- The bearing between a leaf spring's tip and a bar in the wearer's palm.
- Datum: on the bar's axis, in the middle of the spring's width; y along the bar.
- Bar: journal Ø5.95, turning slowly with the hand, up to 45° each way.
- Ends: a boss face of Ø11 at y −4.0 and the bar's shoulder at y 9.4; both turn with the bar.
- Spring tip: strip 0.5 thick and 7 wide, curled 280° into an eye of 4.1 inner radius round the bar's axis. It arrives from the elbow side, −x, falling at 13° to a bend 2.3 before the eye, and from there at 48° into the eye's underside. It is to be fixed in the hub for good.
- Load: 4.7 N across the axis.
- Dry, indoors, close to the palm: no sharp edges.
- 20 a year.

The eye sits round the bearing; side by side, it would leave the bore only about 6 mm of length. So the hub has a barrel of 4.0 mm radius that the eye slips over, inside a ring pocket 7.5 mm deep. A mouth in the rim lets the strip out. The eye is bonded there, and the boss face shuts the pocket.

The bore is 6 mm over the hub's full 13 mm, which leaves 0.2 mm of end play at each side. At 4.7 N the bearing pressure is 4.7 / (6 × 13) = 0.06 MPa, so dry PA12 on metal is enough and a bush would only add size.

Outside it is 13.6 mm across, lengthened by 3 mm on one side, with rounded edges toward the hand. The mouth cuts through the rounded rim, which alone would leave its outer edges square, and the lower lip at a keen 63°, where the brief allows no sharp edge. So bevels about 0.3 mm wide break them, from outside and from the end; what stays square lies under the boss face. Powder printing forms pocket and mouth in one go. The bore stands upright in the printer and is reamed to size.

The model, in FreeCAD:

```python
"""Tip hub. The palm pivot's bearing. The spring's eye is bonded round its barrel, in a pocket that the bracket's boss shuts."""

import FreeCAD as App
import Part
from FreeCAD import Vector

EDGE = 0.9  # less LEAD, the radius on the hub's outer edges
LEAD = 0.4  # lead-in at sockets and bores
PLAY = 0.2  # on each side, in a printed socket
HAND_W = 93.0
BOSS_FACE_T = 1.5
SPRING_Y, STRIP_T = -41.0, 0.5
TIP_W = 7.0
EYE_R = 4.1
HUB_D, HUB_NOSE = 13.6, 3.0
HUB_L, PIVOT_BORE, END_PLAY = 13.0, 6.0, 0.2  # the play is on each side
HUB_MOUTH = [(-3, -0.2), (-9, 1), (-9, -1.4), (-5.3, -2.1), (-3.2, -3.6)]
HUB_BEVELS = [  # flared cuts over the mouth, from outside and from the end: place and size of the narrow end, inside the mouth
    (App.Placement(Vector(0, 0, 0), App.Rotation(Vector(0, 1, 0), -96.4))
     * App.Placement(Vector(0, -1.3, 6), App.Rotation()), (1.64, 9)),
    (App.Placement(Vector(0, 0, 0), App.Rotation(Vector(1, 0, 0), 90) * App.Rotation(Vector(0, 0, 1), -11))
     * App.Placement(Vector(-6.9, -1.92, 3.1), App.Rotation()), (4.2, 1.5)),
]
ALONG_Y = Vector(0, 1, 0)
BOSS_FACE_Y = BOSS_FACE_T - HAND_W / 2

mouth_y = BOSS_FACE_Y + END_PLAY - SPRING_Y
mouth = Vector(0, mouth_y, 0)

r = HUB_D / 2
low_0, low_1 = Vector(0, mouth_y, -r), Vector(HUB_NOSE, mouth_y, -r)
high_0, high_1 = Vector(0, mouth_y, r), Vector(HUB_NOSE, mouth_y, r)
outline = Part.Wire([
    Part.LineSegment(low_0, low_1).toShape(),
    Part.Arc(low_1, Vector(HUB_NOSE + r, mouth_y, 0), high_1).toShape(),
    Part.LineSegment(high_1, high_0).toShape(),
    Part.Arc(high_0, Vector(-r, mouth_y, 0), low_0).toShape(),
])
hub = Part.Face(outline).extrude(ALONG_Y * HUB_L)
hub = hub.makeFillet(EDGE - LEAD, [e for e in hub.Edges if e.BoundBox.YLength < 0.01])

# pocket and mouth for the eye
pocket_l = TIP_W / 2 + PLAY - mouth_y
points = [Vector(x, mouth_y, z) for x, z in HUB_MOUTH]
opening = Part.Face(Part.makePolygon(points + points[:1])).extrude(ALONG_Y * pocket_l)
pocket = Part.makeCylinder(EYE_R + STRIP_T + PLAY, pocket_l, mouth, ALONG_Y)
pocket = pocket.fuse(opening).removeSplitter()
pocket = pocket.cut(Part.makeCylinder(EYE_R - PLAY / 2, pocket_l, mouth, ALONG_Y))
hub = hub.cut(pocket)

# bevels on the mouth's outer edges, which lie close to the palm
for place, (length, width) in HUB_BEVELS:
    sections = []
    for out in (0, 1):
        x, y = length / 2 + out, width / 2 + out
        corners = [(-x, -y), (x, -y), (x, y), (-x, y), (-x, -y)]
        sections.append(Part.makePolygon([place.multVec(Vector(u, v, out)) for u, v in corners]))
    hub = hub.cut(Part.makeLoft(sections, True))

# bore, with a 90 degree countersink at the far end
hub = hub.cut(Part.makeCylinder(PIVOT_BORE / 2, HUB_L + 2, mouth - ALONG_Y, ALONG_Y))
sink_r = PIVOT_BORE / 2 + LEAD
hub = hub.cut(Part.makeCone(0, sink_r, sink_r, mouth + ALONG_Y * (HUB_L - sink_r), ALONG_Y))

result = hub
Part.show(result)
```
